- Cross member of a carton gripper on a robot wrist; two cup rails hang from it. Origin at the gripper's axis, rails parallel to x.
- Rails: 30 mm wide, centred at y = ±78. Each has four M5 threads, 10 mm deep, at ±28 in x and ±9.5 in y from its centre. M5 x 16 screws enter from above.
- Centre: a block 64 mm wide in y sits on top, held by four M5 screws from below on a 60 mm circle at 24, 156, 204 and 336°.
- Worst load: one rail catches an obstacle while the wrist pushes with 56 N m.
- 2,000 a year. Every gram is taken from the carton's weight.

If one rail is caught, the wrist presses on it with 56 / 0.078 = 718 N. The plate bends at the edge of the centre block, 46 mm from the rail, with 33 N m. In a full plate, 80 mm wide and 8 mm thick, that gives 39 MPa. Pulled the other way, it bends at the block's screws, 66 mm from the rail, and sees 65 MPa between their holes and edges. Both are low for 6061-T6, which yields at about 275 MPa: a full plate would weigh 331 g, and much of that would do no work. So the plate has a window in its middle, 30 mm wide in x and 116 mm long in y, with corners of 6 mm radius, in the same laser cut. That takes off 75 g, which leaves 256 g. The stress rises to 62 MPa at the block's edge and 117 MPa at its screws, still under half of yield.

Eight millimetres also suits the screws: an M5 x 16 then bites 8 mm into the rail's 10 mm thread.

The plate is 196 mm long, which leaves 7.5 mm of metal outside the last holes. All twelve holes are 6 mm, a millimetre over the screws, so rails and block can be squared up before tightening. With only a flat outline, round holes and the window, one laser cut makes the part. It is tumbled for smooth edges and anodised.

The model, in FreeCAD:

```python
"""Gripper plate."""

from math import cos, radians, sin
import FreeCAD as App
import Part
from FreeCAD import Vector

ADAPTER_BOLTS = 30
GRIPPER_BOLTS = (24, 156, 204, 336)
CROSS_PLATE = (80, 196, 8)
RAIL_AT = 78
RAIL_BOLTS = (28, 9.5)
WINDOW = (30, 116, 6)  # width, length and corner radius; it saves 75 g


def polar(r, angle, z=0):
    return Vector(r * cos(radians(angle)), r * sin(radians(angle)), z)


def corners(x, y, z=0):
    return [Vector(x, y, z), Vector(-x, y, z), Vector(-x, -y, z), Vector(x, -y, z)]


def rounded_box(width, length, radius, height):
    box = Part.makeBox(width, length, height, Vector(-width / 2, -length / 2, 0))
    upright = [e for e in box.Edges if abs(e.CenterOfMass.z - height / 2) < 1e-3]
    return box.makeFillet(radius, upright)


thickness = CROSS_PLATE[2]
plate = rounded_box(*CROSS_PLATE[:2], 6, thickness)
window = rounded_box(*WINDOW, thickness)

bolts = [polar(ADAPTER_BOLTS, a) for a in GRIPPER_BOLTS]
for y in (-RAIL_AT, RAIL_AT):
    bolts += [Vector(0, y, 0) + p for p in corners(*RAIL_BOLTS)]
holes = [Part.makeCylinder(3, thickness, p) for p in bolts]

result = plate.cut([window] + holes)
Part.show(result)
```
